Sixty times a year we need the right-hand side wall of a housing that hangs in a gravity chute and sees damp, abrasive aggregate. Measure from the vertical centre line of the housing: this wall's outer face is at 365 mm, and it stands between front and back walls whose inner faces are 724 mm apart. Chute flanges, 812 mm square, meet it at top and bottom, 880 mm apart. Their M10 bolts lie on a 774 mm square at 129 mm pitch, corners included. The front and back walls' own flanges stop 368 mm from the centre line, so the corners are left to this part. Its share of the 345 kg machine is 850 N through one flange.

One folded sheet does the whole job: wall, upper flange and lower flange. I use 3 mm 304, laser cut and folded twice, with a 3 mm inside radius.

The wall is 724 mm wide to fit between its neighbours, but its flanges run on to 812 mm. They fill the corners and carry the corner bolts, so no separate corner pieces are needed and each flange joint is a plain butt weld.

The flange is 41 mm wide with its bolt line 22 mm from the wall face. The load of 850 N at 23.5 mm from the sheet's middle, over 724 mm of 3 mm sheet, gives 850 × 23.5 / (724 × 3² / 6) = 18 MPa.

Corner holes are round, 11 mm. The five between them are 11 × 15 mm slots, long in the outward direction, so a fold that wanders between the corners still takes its bolts.

The model, in FreeCAD:

```python
"""Iron wall. Its outer face is on y = 0, 365 mm from the housing's centre line, and its flanges are folded out toward -y."""

import FreeCAD as App
import Part
from FreeCAD import Vector

WIDTH, HEIGHT, FLANGE = 730, 880, 41
T = 3
BEND_R = 3
OUTER, INNER = WIDTH / 2, WIDTH / 2 - T
FLANGE_HOLE, FLANGE_SLOT, FLANGE_PITCH = 11, 15, 129  # ISO 273 clearance for M10 chute bolts

width = 2 * INNER
flange_length = WIDTH + 2 * FLANGE


def x_edges(shape, y):
    """Edges along X at the given y."""
    return [
        e for e in shape.Edges
        if abs(e.tangentAt(e.FirstParameter).x) > 0.99 and abs(e.CenterOfMass.y - y) < 1e-4
    ]


profile = [
    (-FLANGE, 0), (T, 0), (T, HEIGHT), (-FLANGE, HEIGHT),
    (-FLANGE, HEIGHT - T), (0, HEIGHT - T), (0, T), (-FLANGE, T),
]
points = [Vector(-width / 2, y, z) for y, z in profile]
sheet = Part.Face(Part.makePolygon(points + points[:1])).extrude(Vector(width, 0, 0))
sheet = sheet.makeFillet(BEND_R, x_edges(sheet, 0))  # inside of the bends
sheet = sheet.makeFillet(BEND_R + T, x_edges(sheet, T))  # outside of the bends

flanges = [
    Part.makeBox(flange_length, FLANGE - BEND_R, T, Vector(-flange_length / 2, -FLANGE, z))
    for z in (0, HEIGHT - T)
]

hole_y = OUTER - 3 * FLANGE_PITCH
r = FLANGE_HOLE / 2
s = (FLANGE_SLOT - FLANGE_HOLE) / 2
slot = Part.Face(Part.Wire([
    Part.Arc(Vector(r, s, 0), Vector(0, s + r, 0), Vector(-r, s, 0)).toShape(),
    Part.LineSegment(Vector(-r, s, 0), Vector(-r, -s, 0)).toShape(),
    Part.Arc(Vector(-r, -s, 0), Vector(0, -s - r, 0), Vector(r, -s, 0)).toShape(),
    Part.LineSegment(Vector(r, -s, 0), Vector(r, s, 0)).toShape(),
])).extrude(Vector(0, 0, HEIGHT))

holes = [slot.translated(Vector(i * FLANGE_PITCH, hole_y, 0)) for i in range(-2, 3)]
holes += [  # in the corners, which only the long flanges reach
    Part.makeCylinder(r, HEIGHT, Vector(i * FLANGE_PITCH, hole_y, 0)) for i in (-3, 3)
]

result = sheet.multiFuse(flanges).removeSplitter().cut(holes)
Part.show(result)
```
